A hinged vane tells a pool cleaner's head when to turn. Moving at about 0.25 m/s, drag must lay it back 53°; standing still, it must float upright. Origin: hinge line, with x measured outward from the head's axis, +y backward, z up.

It turns on a journal tapering from 8.3 mm at x = 71 to 7.8 at x = 94.5, then on a 5 mm pin whose head sits at x = 105.2. A lug on the journal, radius 6 and x = 71 to 76, fills 70° to 110° from +y and should limit the swing.

Laid back, the vane must catch a fixed edge at y = 7, z = −5.5, x = 101.5 to 107.5, against 0.3 N. The edge is the nose of a fixed stop's lip, 1.9 mm thick and free underneath back to y = 2. The vane must let go before it is upright, even on a 15° floor. The head's shoulder fills x < 69 up to z = 33, then slopes in to x = 46 at z = 44; above that the head fills x < 43. Two air caps, 19 mm bore and 3 mm deep, go on its back. One per machine, 20,000 a year.

Polypropylene is lighter than water, so the vane helps to lift itself, and its air caps can be welded on. They add only 1.5 cm³ of air, so drag can still win.

The blade is 3 mm thick and reaches 103 mm above the hinge, widening to about 60 mm above the head's shoulder. Upright, its 47 cm² feel ½ × 1000 × 0.25² × 1.2 × 0.0047 = 0.18 N. Two low rings on the back locate the caps.

The hub's bore tapers from 8.7 to 8.2 mm and runs on the journal with 0.4 mm of play. A 93° sector cut in its end leaves the 40° lug 53° of swing.

The claw's inner corner lies 10.2 mm behind the hinge and 2.2 below it. At 20° of lean it hangs 10.2 sin 20° + 2.2 cos 20° = 5.6 mm down, about level with the edge, so it lets go there, 5° beyond the floor's slope. Its face is an arc centred 3 mm under the hinge. It opens towards the tip, so the push helps it slide off.

The model, in CadQuery:

```python
"""Vane, upright. The origin is where the hinge line meets the head's axis; the vane lies on the -x side, so the brief's x is -x here."""

import math
import cadquery as cq

VANE_TILT = 53
VANE_T = 3
HUB_D, HUB_IN, HUB_OUT, VANE_OUT = 15, 71, 98, 105
VANE_LUG = 5
VANE_SHANK = 5
CLAW_R, CLAW_T, CLAW_Z = 9, 3.2, (-2.2, 6.2)
CLAW_FACE, CLAW_DROP = 10.2, 3  # radius of the claw's inner face, and how far its centre lies under the hinge
CLAW_WEB, CLAW_THROAT = 100.3, (-55, 24)  # where its throat ends along the hinge, and between which angles it lies
VANE_FLOATS = [(60, 88), (60, 65)]
FLOAT_D = 19
FLOAT_SPIGOT = 1.5


def tan(degrees):
    return math.tan(math.radians(degrees))


def polar(radius, degrees):
    return radius * math.cos(math.radians(degrees)), radius * math.sin(math.radians(degrees))


def post(root, tip, d, draft=0.75):
    """A round boss or cored hole from root to tip; d at the tip, wider towards the root."""
    root, way = cq.Vector(root), cq.Vector(tip) - cq.Vector(root)
    length = way.Length
    return cq.Workplane(obj=cq.Solid.makeCone(d / 2 + length * tan(draft), d / 2, length, root, way))


def cored(mouth, end, d):
    """A hole left by a mould's tapered pin; d half-way down."""
    length = (cq.Vector(end) - cq.Vector(mouth)).Length
    return post(mouth, end, d - length * tan(0.55), 0.55)


def claw_throat(out):
    section = [(-CLAW_WEB, 4.15), (-CLAW_WEB, CLAW_R + CLAW_T), (-out, CLAW_R + CLAW_T), (-out, 4.15)]
    return (
        cq.Workplane("XY")
        .polyline(section)
        .close()
        .revolve(CLAW_THROAT[1] - CLAW_THROAT[0], (0, 0, 0), (1, 0, 0))
        .rotate((0, 0, 0), (1, 0, 0), CLAW_THROAT[0])
        .intersect(post((-out, 0, -CLAW_DROP), (-CLAW_WEB, 0, -CLAW_DROP), 2 * CLAW_FACE, 0.6))
    )


blade = [(-VANE_OUT, -3), (-HUB_IN, -3), (-HUB_IN, 12), (-HUB_IN + 2.5, 39), (-46, 51), (-43.5, 103), (-VANE_OUT, 101)]
vane = cq.Workplane("XZ").polyline(blade).close().extrude(VANE_T / 2, both=True)
for (x, z), radius in zip(blade[3:], (6, 9, 10, 42)):
    vane = vane.edges(cq.selectors.NearestToPointSelector((x, 0, z))).fillet(radius)

r = HUB_D / 2
hub = [(HUB_IN, 0), (HUB_IN, r + 0.4), (HUB_IN + 8, r + 0.3), (HUB_IN + 8.2, r - 0.6), (HUB_OUT - 0.5, r - 0.8), (HUB_OUT, 4.1),
       (VANE_OUT, 4), (VANE_OUT, 0)]
vane = vane.union(
    cq.Workplane("XY").polyline([(-x, y) for x, y in hub]).close().revolve(360, (0, 0, 0), (1, 0, 0))
)

# claw that hooks over a stop's lip while the vane is laid back
low, high = CLAW_Z
near, far = -HUB_OUT - 0.3, -VANE_OUT + 0.1
claw = (
    cq.Workplane("ZX", origin=(0, 1, 0))
    .center((low + high) / 2, (near + far) / 2)
    .rect(high - low, near - far)
    .extrude(14, taper=0.75)
    .intersect(cq.Workplane("YZ", origin=(-VANE_OUT, 0, 0)).circle(CLAW_R + CLAW_T).extrude(VANE_OUT - HUB_OUT))
    .cut(claw_throat(VANE_OUT))
)
vane = vane.union(claw)

vane = vane.cut(
    cq.Workplane("YZ", origin=(-VANE_OUT, 0, 0)).circle((VANE_SHANK + 0.3) / 2).extrude(VANE_OUT - HUB_IN)
)
vane = vane.cut(post((-HUB_IN, 0, 0), (-HUB_OUT + 3, 0, 0), 8.2, 0.6))

# sector in which the journal's lug limits the swing
vane = vane.cut(
    cq.Workplane("YZ", origin=(-HUB_IN, 0, 0))
    .polyline([(0, 0), *[polar(6.3, a) for a in (70, 93, 116, 139, 110 + VANE_TILT)]])
    .close()
    .extrude(-VANE_LUG - 0.5)
)

for x, z in VANE_FLOATS:  # spigots on the back that locate the floats
    top = VANE_T / 2 + FLOAT_SPIGOT
    vane = vane.union(post((-x, 0, z), (-x, top, z), FLOAT_D - 0.2))
    vane = vane.cut(cored((-x, top, z), (-x, VANE_T / 2, z), FLOAT_D - 2.6))

result = vane
```
